Light from one well of a microplate enters a detector through this part, which hangs under a metal block while the plate slides past below.

Datum: the light axis on the block's underside; x across, y rearward, z up.
- The underside spans x = ±25, y = -11 to 9. An 8 mm slot in it, from the axis rearward, must be closed against light. M3 threads at x = ±14, y = -6 and 4.
- A glass light guide, 5.9 mm across, comes down on the axis. This part holds its end.
- Wells are 6.9 mm wide at 9 mm pitch. A loose mask with 6 mm holes lies on them, its top at z = -8.5. A high plate lifts it by 0.76 mm.
- The mask may stand slightly proud and must not catch.
- Needles hang at y = -18; nothing else may come within 5 mm of them.
- 100 a year.

To see one well and not its neighbours, the guide must end close above the mask. A snout reaches down to z = -7.2: 1.3 mm over the mask, and 0.54 mm on the highest plate.

The snout is 14 mm across. A 2 mm chamfer round its end presses a proud mask down instead of catching it, and leaves a 10 mm flat face. The 6 mm bore leaves 0.05 mm a side for the glue round the guide.

The snout stands on a plate of 50 x 20 mm, 4 mm thick, which covers the whole underside and so closes the slot. Its front edge stays about 6 mm from the needles. Four countersunk M3 screws keep their heads out of the mask's way.

It is milled in one piece from 6061-T6, snout and bore in the same set-up so that they share an axis, and anodised black against reflections.

The part in FreeCAD (millimetres):

```python
"""Aperture. The origin is on the light axis, 12 above the block's underside, which is at z = -12 here. Its snout holds the light guide over one well. The snout's chamfer presses down a mask that stands proud, and doesn't catch on it."""

import FreeCAD as App
import Part
from FreeCAD import Vector

SCREW_D, CLEARANCE, SCREW_HEAD_D, SCREW_HEAD_H = 3, 3.4, 6.72, 1.86  # ISO10642 M3x8
HEAD_HALF, HEAD_Y, HEAD_Z = 25, (-11, 9), (-12, 17)
APERTURE_D, APERTURE_T, SNOUT_D, SNOUT_H, SNOUT_LEAD = 6, 4, 14, 3.2, 2  # the snout stands 1.3 over the mask, and 0.5 on the highest plate
APERTURE_FIX = [(x, y) for x in (-14, 14) for y in (-6, 4)]
SNOUT_Z = HEAD_Z[0] - APERTURE_T - SNOUT_H


def rod(d, z0, z1, at=(0, 0)):
    return Part.makeCylinder(d / 2, z1 - z0, Vector(at[0], at[1], z0))


def slab(xs, ys, r, z0, z1):
    """A rectangle with round corners, from z0 to z1."""
    box = Part.makeBox(xs[1] - xs[0], ys[1] - ys[0], z1 - z0, Vector(xs[0], ys[0], z0))
    upright = [e for e in box.Edges if e.BoundBox.ZLength > (z1 - z0) / 2]
    return box.makeFillet(r, upright)


def cleared(places, z0, z1):
    """The clearance holes for a set of screws, countersunk from below."""
    holes = []
    for x, y in places:
        holes.append(rod(CLEARANCE, z0, z1, (x, y)))
        holes.append(Part.makeCone(SCREW_HEAD_D / 2, SCREW_D / 2, SCREW_HEAD_H, Vector(x, y, z0)))
    return holes


top = HEAD_Z[0]
plate = slab((-HEAD_HALF, HEAD_HALF), HEAD_Y, 2, top - APERTURE_T, top)

snout = rod(SNOUT_D, SNOUT_Z, top - APERTURE_T)
snout = snout.makeChamfer(SNOUT_LEAD, [e for e in snout.Edges if abs(e.CenterOfMass.z - SNOUT_Z) < 1e-3])

plate = plate.fuse(snout).removeSplitter()
plate = plate.cut(rod(APERTURE_D, SNOUT_Z, top))
for hole in cleared(APERTURE_FIX, top - APERTURE_T, top):
    plate = plate.cut(hole)

result = plate.removeSplitter()
Part.show(result)
```
